A rolling test seat has a deck above its rail, and this part joins the deck's right edge to two ball runners on the rail's side; measured back from the seat frame's front and down from the deck's underside, the runners (44 mm wide, M5 threads at 36 x 32 mm) are centred at 35 and 535 mm back and 45.5 mm down, their outer faces 79 mm from the centre plane. The deck has 6.6 mm holes 82.5 mm from that plane at -12, 57, 100, 200, 300, 400, 478 and 518 mm, and a 25 x 70 x 50 mm stop block, with M8 threads at 40 x 21 mm, the lower ones 19 mm up, is centred at -40 mm and 98 mm down. Each runner takes 3.7 kN, one up and one down, and a strut 87.5 mm out comes within 140 mm of the deck at -75 mm and 123 mm at -5 mm. Two are made a year, for indoor use.

A single upright plate reaches everything: deck above, runners inside, stop block at the front. It is milled from 15 mm 6061-T6.

The 3.7 kN acts across the runner screws. A groove 4 mm deep and 44.05 mm wide holds both runners by their flanks, so the M5 screws only clamp. The groove also lines the runners up in one cut.

The top edge has eight M6 threads, 15 mm deep, in the middle of the thickness under the deck's holes. They end above the groove.

At the front a lobe hangs down on the outside of the stop block, with four 9 mm holes. Its lower edge is 123 mm below the deck at the front and rises 12 mm toward the rear. A straight edge would graze the strut at its rear corner; the slope leaves 12 mm there. Behind the lobe the plate is only 73 mm deep.

The model, in CadQuery:

```python
"""Right carriage side.

x runs back from the seat frame's front; y runs up, with the deck's underside at y = -17.
The inner face is z = 0, 75 mm from the centre plane, and -z points outward.
"""

import cadquery as cq

PITCH = {4: 0.7, 5: 0.8, 6: 1, 8: 1.25, 10: 1.5, 12: 1.75, 16: 2}
CLEAR = {4: 4.5, 5: 5.5, 6: 6.6, 8: 9, 10: 11, 12: 13.5}


def grid(first, second):
    return [(a, b) for a in first for b in second]


def both(size):
    return (-size, size)


GRID = 45
FOUR_SLOTS = [(k - 1.5) * GRID for k in range(4)]
RAIL_TOP = -40
RAIL_W = RAIL_TOP - 2 * GRID
RAIL_SLOTS = [RAIL_W - k for k in FOUR_SLOTS]  # from the top down
SEAT_L = 575
DECK_T = 12
DECK_TOP = -5
DECK_ENDS = (-25, SEAT_L)
DECK_LOW = DECK_TOP - DECK_T
RUNNER_V = (35, 535)
RUNNER_W = 44
RUNNER_HOLES = grid(both(16), both(18))
SIDE_T, SIDE_LOW, SIDE_GROOVE = 15, -90, 4  # the runners lie in a groove
DECK_ROWS = (-12, 57, 100, 200, 300, 400, 478, 518)
LOCK_V, LOCK_BLOCK, LOCK_LOW, LOBE_RISE = -40, (25, 70, 50), -140, 12  # the lobe rises to the rear, clear of the struts of a level rail
LOCK_SCREWS = grid(both(20), (LOCK_LOW + 19, LOCK_LOW + 40))


def tap_tool(m, depth):
    """A blind tapped hole with its drill point, going down from the origin along -y."""
    core, deep = m - PITCH[m], depth + 3 * PITCH[m]
    return (
        cq.Workplane("XY")
        .polyline([(0, 0), (m / 2, 0), (m / 2, -depth), (core / 2, -depth), (core / 2, -deep), (0, -deep - 0.3 * core)])
        .close()
        .revolve(360, (0, 0), (0, 1))
    )


SIDE_RUNNER_SCREWS = [(v + dv, RAIL_SLOTS[0] + dw) for v in RUNNER_V for dw, dv in RUNNER_HOLES]
SIDE_LOCK_SCREWS, GROOVE_W = [(LOCK_V + v, w) for v, w in LOCK_SCREWS], RUNNER_W + 0.05

front, rear = LOCK_V - LOCK_BLOCK[1] / 2, LOCK_V + LOCK_BLOCK[1] / 2

# corners (x, y, radius)
side_outline = [
    (front, LOCK_LOW, 4),
    (rear, LOCK_LOW + LOBE_RISE, 4),
    (rear + 30, SIDE_LOW, 15),
    (DECK_ENDS[1], SIDE_LOW, 4),
    (DECK_ENDS[1], DECK_LOW, 4),
    (-30, DECK_LOW, 15),
    (front, -36, 10),
]

plate = cq.Workplane("XY").polyline([(x, y) for x, y, _ in side_outline]).close().extrude(-SIDE_T)
for x, y, radius in side_outline:
    plate = plate.edges(cq.selectors.NearestToPointSelector((x, y, -SIDE_T / 2))).fillet(radius)

groove = (
    cq.Workplane("XY")
    .box(4 * SEAT_L, GROOVE_W, SIDE_GROOVE)
    .translate((0, RAIL_SLOTS[0], -SIDE_GROOVE / 2))
)
plate = plate.cut(groove)

plate = (
    plate
    .pushPoints(SIDE_RUNNER_SCREWS).hole(CLEAR[5])
    .pushPoints(SIDE_LOCK_SCREWS).hole(CLEAR[8])
)

deck_tap = tap_tool(6, 15)
for v in DECK_ROWS:
    plate = plate.cut(deck_tap.translate((v, DECK_LOW, -SIDE_T / 2)))

result = plate
```
